The stator stack of an eight-pole servo motor is built from these sheets, 450,000 a year. All sizes are from the shaft's axis.

Outside is an aluminium housing with a bore of 100 H6, which must grip the stack up to 100 °C. It has a keyway 7 mm wide, to 51.5 mm radius, at the bottom. Once the stack is in, potting resin fills the room left in the keyway. Inside turns a rotor 56.6 mm across; its magnets put about 0.85 T into the gap.

Twelve coils are wound in place, one round each tooth, by a needle 2 mm wide that needs a 3 mm lane. Insulation 0.5 mm thick lines every slot. End insulators locate on the stack by 2.3 mm pegs on a 93 mm circle, at 90°, 210° and 330°.

The field alternates at 267 Hz at 4,000 rpm. Peak torque is 25.6 N m.

At 267 Hz the iron must be thin and insulated, so I take 0.5 mm M400-50A with a phosphate film. The quantity pays for a progressive die, which punches pilots, slots and bore, then blanks the ring.

A 58 mm bore leaves 0.7 mm round the rotor. The slot mouths are 4 mm wide, which the lining reduces to the needle's 3 mm lane. Teeth are 8.6 mm wide: with a pitch of 15.2 mm at the bore they carry about 0.85 x 15.2 / 8.6 = 1.5 T. The ring behind the slots is 5 mm deep at its thinnest and carries half a tooth's flux each way.

The outside is 100.17 mm. Heating to 100 °C frees 0.09 mm of that 0.17, and the rest grips. A tab 5 mm wide, to 50.9 mm radius, stands in the keyway in case the grip fades. Behind each tooth a 2.5 mm hole serves the die's pilots, and three of them take the insulators' pegs.

CAD program (CadQuery, mm):

```python
"""Lamination."""

import math
import cadquery as cq

BORE = 100
KEYWAY_W, KEYWAY_FLOOR = 7, 51.5  # extruded, for the laminations' tabs
SLOTS = 12
SHEET_T = 0.5
SLOT_PITCH = 360 / SLOTS
STATOR_D, STATOR_BORE = BORE + 0.17, 58  # a shrink fit that still grips with the housing at 100 C
TAB_W, TAB_TIP, TAB_ROOT_R = KEYWAY_W - 2, KEYWAY_FLOOR - 0.6, 0.25  # clocks the stack; the potting fills its play
TOOTH_W, SHOE_AT, YOKE_AT, SLOT_R, TIP_R = 8.6, 30.5, 43.5, 0.8, 0.5
PEG_CIRCLE = 93
PEG_HOLE = 2.5
LINER_T = 0.5
LANE = 3
SLOT_MOUTH = LANE + 2 * LINER_T


def polar(r, angle):
    return r * math.cos(math.radians(angle)), r * math.sin(math.radians(angle))


def turned(x, y, angle):
    c, s = polar(1, angle)
    return x * c - y * s, x * s + y * c


def slope(length, angle):
    return length * math.tan(math.radians(angle))


def slot_side(along, across):
    """A point given along and across a tooth, in the frame of the slot beside it, which lies on X."""
    return turned(along, across, -SLOT_PITCH / 2)


def slot_corners(start=STATOR_BORE / 2 - 1):
    """One slot: from start in its mouth round the winding room and back."""
    mouth, flank = SLOT_MOUTH / 2, TOOTH_W / 2
    shoe = slot_side(SHOE_AT, flank)
    neck = shoe[0] + slope(-shoe[1] - mouth, SLOT_PITCH / 2)
    half = [(start, -mouth), (neck, -mouth), shoe, slot_side(YOKE_AT, flank)]
    return half + [(YOKE_AT / polar(1, SLOT_PITCH / 2)[0], 0)] + [(x, -y) for x, y in reversed(half)]


def in_mouth(edge):
    """Whether an edge lies on a side wall of the slot's mouth."""
    return abs(abs(edge.Center().y) - SLOT_MOUTH / 2) < 1e-4


def lamination_blank():
    tab = cq.Workplane("XY", origin=(0, -TAB_TIP, 0)).box(TAB_W, TAB_TIP, SHEET_T, centered=(True, False, False))
    return (
        cq.Workplane("XY")
        .circle(STATOR_D / 2)
        .extrude(SHEET_T)
        .union(tab)
        .edges("|Z").edges(">>Y[1]").fillet(TAB_ROOT_R)
        .edges("|Z").edges("<Y").fillet(TIP_R)
    )


slot = cq.Workplane("XY").polyline(slot_corners()).close().extrude(SHEET_T)
slot = slot.edges("|Z").filter(lambda e: not in_mouth(e)).fillet(SLOT_R)
slot = slot.edges("|Z").filter(in_mouth).fillet(TIP_R)

bore = cq.Workplane("XY").circle(STATOR_BORE / 2).extrude(SHEET_T)
pegs = cq.Workplane("XY").polarArray(PEG_CIRCLE / 2, 0, 360, SLOTS).circle(PEG_HOLE / 2).extrude(SHEET_T)

lamination = lamination_blank().cut(bore).cut(pegs)
for i in range(SLOTS):
    lamination = lamination.cut(slot.rotate((0, 0, 0), (0, 0, 1), (i + 0.5) * SLOT_PITCH))

result = lamination
```
